A circuit board in a drone's nose lies in an open-topped well under a metal plate. The joint between them must keep out water, also where the board's leads go up through a window in the plate. One per aircraft, 1,200 a year.

Positions are (side, aft) in mm from the board's centre:

- The well's rim is about 2.3 wide. Inside it measures ±61 by −31 to +29.
- Four screw bosses, up to 10 across, stand outside the rim at (±72,−19) and (±72,21). They touch the plate and leave 1.6 mm between rim and plate.
- The well is part of the nose housing. Behind it the housing's rear edge, level with the rim, runs across under the plate from +42 to +45, out to ±128. It is no part of the well's rim.
- The plate's window spans ±52 by +4 to +27.
- Leads of 3 mm: ±7, ±19, ±30 and ±40 at 21, and (−13,10). Of 4 mm: (±46,10) and (24.5,10). Of 5 mm: (0,10).
- Leads can be threaded through before their plugs are fitted.
- Spray, oil and hosing reach it from above.

A ring on the rim would leave the window open to water from above. I use one unbroken sheet that covers the whole well and closes the window as well.

The sheet is 2 mm thick. The bosses stop the plate 1.6 mm from the rim, so the rubber is squeezed by a fifth however hard the screws are tightened. NBR withstands oil and is soft enough to seal on a narrow rim.

Each of the 13 leads has its own hole at 85% of its diameter: 2.55, 3.4 or 4.25 mm. The rubber then grips the lead all round, without glands or sealant. This works only because the plugs go on after threading; a slit to pass a finished plug would leak.

The sheet reaches past the rim to ±81 mm, where four 10.5 mm holes fit over the bosses and locate it. Aft it reaches to +47, so that it also lies on the housing's rear edge, but only out to ±81 of that edge's ±128. Beyond the sheet a gap of 1.6 mm stays open into the housing, though not into the well, which its own rim seals all round. It is flat with plain holes, so a steel-rule die cuts it in one stroke, at little tooling cost.

The part in CadQuery (millimetres):

```python
"""Hub gasket. An unbroken sheet that seals the well against the nose plate, and grips each lead all round.

Drawn in the aircraft's axes, x to the left and y aft: the board's centre is at (0, -315). The sheet's underside is at z = 0."""

import cadquery as cq

LEFT = 1
RIGHT = -1
SIDES = (LEFT, RIGHT)
GASKET_T = 2
GASKET_R = 5
HUB_WELL = (62, -347, -285)
NOSE_BOLTS = [(72, -334), (72, -294)]
GASKET_BACK = -268
HUB_AT = (0, -315, 312)
HUB_PORTS = {"front signal": (7, 21), "rear signal": (19, 21), "front lock": (30, 21), "rear lock": (40, 21), "pump": (46, 10)}  # mirrored on the right
HUB_FEED, HUB_METER, HUB_LINK = (0, 10), (-13, 10), (24.5, 10)


def both(half):
    """A whole outline from its left half."""
    return [*half, *((-x, y) for x, y in reversed(half))]


def mirrored(points):
    return [(side * x, *rest) for side in SIDES for x, *rest in points]


THIN, THICK, PUMP_LEAD, LEAD_GRIP = 3, 5, 4, 0.85  # cable diameters, and the share of them that a hole in rubber has
HUB_LEADS = [*((side * x, y, PUMP_LEAD if name == "pump" else THIN) for side in SIDES for name, (x, y) in HUB_PORTS.items()), (*HUB_FEED, THICK), (*HUB_METER, THIN), (*HUB_LINK, PUMP_LEAD)]


def gasket_outline():
    x, front, _ = HUB_WELL
    return both([(x + 7, front - 5), (x + 19, front + 8), (x + 19, GASKET_BACK)])


def gasket_holes():
    return [(x, y, 10.5) for x, y in mirrored(NOSE_BOLTS)] + [(x, HUB_AT[1] + y, LEAD_GRIP * d) for x, y, d in HUB_LEADS]


gasket = cq.Workplane("XY").polyline(gasket_outline()).close().extrude(GASKET_T).edges("|Z").fillet(GASKET_R)

holes = cq.Workplane("XY")
for x, y, d in gasket_holes():
    holes = holes.moveTo(x, y).circle(d / 2)

result = gasket.cut(holes.extrude(GASKET_T))
```
